A ball handle has to sit on the sensing face of a force sensor, and this part carries it. Heights run outward from that face.

The sensor has a 10 H7 bore, three M3 threads, 6.5 mm deep, on a 22 mm circle at 0, 120 and 240 degrees, and a 3.1 mm dowel hole, 4.5 mm deep, on that circle at 60 degrees. The plastic handle begins at 0.3 mm. It has a recess of 32.2 mm, 5 mm deep, then a 12 mm bore that this part should guide, and a 3 mm hole for the same dowel, 4.5 mm past the recess. A steel stud with an M6 thread, 11 mm long, seats its shoulder at 23 mm and runs on to the ball.

A 0.8 mm wire from the ball's touch strip comes down the bore at 180 degrees. 13 mm from the axis it joins a 2.4 mm lead, which leaves sideways through the handle's rim, 3.5 mm up. A hand pulls up to 45 N, 54 mm out. After a stop or a loss of supply the crank sinks, and the ball lands on the bench with 6 N m on the sensor. Two a year.

The handle must follow the sensor's axis, so pilot, flange and boss are turned in one piece from 6061-T6.

A 9.97 mm pilot, 2 mm long, centres the part. The flange is 32 mm across and 5 mm thick, which leaves 0.3 mm to the floor of the handle's recess: the handle doesn't bear on it. Three countersunk M3 screws hold it down, and a 3 mm dowel passes through into sensor and handle, so that a twist can't turn either.

The boss is 11.97 mm and rises to 23 mm, where the stud seats. It guides the handle's bore over about 17 mm, and so takes part of the hand's side load off the stud's thread. That thread is M6, 13 mm deep.

A slot 4 mm wide lets the wire pass down the boss and out to the lead, whose end lies in the flange. It leaves 1.5 mm beside the thread. At the boss's root, 45 N × 49 mm = 2.2 N m gives about 15 MPa. The landing is worse: 6 N m × 49 / 54 = 5.4 N m gives about 38 MPa, still far below the 240 MPa at which 6061-T6 yields.

The part in CadQuery (millimetres):

```python
"""Outer adapter."""

import cadquery as cq

PITCH = {2: 0.4, 3: 0.5, 4: 0.7, 5: 0.8, 6: 1.0}
CLEAR = {3: 3.4, 4: 4.5, 5: 5.5}
SINK = {3: 6.9, 4: 9.6, 5: 11.4}  # countersinks for ISO 10642
RUN_OUT = 3  # pitches drilled beyond a blind thread
LEAD_IN = 0.5  # chamfer of bores, pilots and shaft ends
SLIP = 0.03  # comes off a pilot that slides into an H7 bore
DOWEL_D = 3
TOOL_PCD = 22
PILOT_D, PILOT_L = 10, 2
TOOL_SCREWS, TOOL_PIN = 0, 60
OUTER_D, OUTER_T = 32, 5
BOSS_D, BOSS_L, BOSS_TAP = 12, 18, 13  # guides the handle's neck
WIRE_SLOT_W, WIRE_SLOT_R, WIRE_SLOT_FLOOR = 4, 4.5, 2


def tapped(body, d, deep):
    """A blind thread under the current workplane, with the drilled run-out below it."""
    return body.cboreHole(d - PITCH[d], d, deep, deep + RUN_OUT * PITCH[d])


def sunk(body, d):
    """A countersunk clearance hole under each current point."""
    return body.cskHole(CLEAR[d], SINK[d], 90)


top = OUTER_T + BOSS_L
adapter = (
    cq.Workplane("XY")
    .circle(OUTER_D / 2)
    .extrude(OUTER_T)
    .faces(">Z")
    .workplane()
    .circle((BOSS_D - SLIP) / 2)
    .extrude(BOSS_L)
    .faces("<Z")
    .workplane()
    .circle((PILOT_D - SLIP) / 2)
    .extrude(PILOT_L)
    .faces("<Z or >Z")
    .edges()
    .chamfer(LEAD_IN)
)
adapter = tapped(adapter.faces(">Z").workplane(), 6, BOSS_TAP)

flange = cq.Workplane("XY", origin=(0, 0, OUTER_T))
adapter = sunk(adapter.copyWorkplane(flange).polarArray(TOOL_PCD / 2, TOOL_SCREWS, 360, 3), 3)
adapter = adapter.copyWorkplane(flange).polarArray(TOOL_PCD / 2, TOOL_PIN, 360, 1).hole(DOWEL_D)

wire_slot = (  # way of the touch strip's wire
    cq.Workplane(cq.Plane((-WIRE_SLOT_R, 0, top), (0, 0, 1), (-1, 0, 0)))
    .slot2D(2 * (top - WIRE_SLOT_FLOOR), WIRE_SLOT_W)
    .extrude(OUTER_D / 2)
)

result = adapter.cut(wire_slot)
```
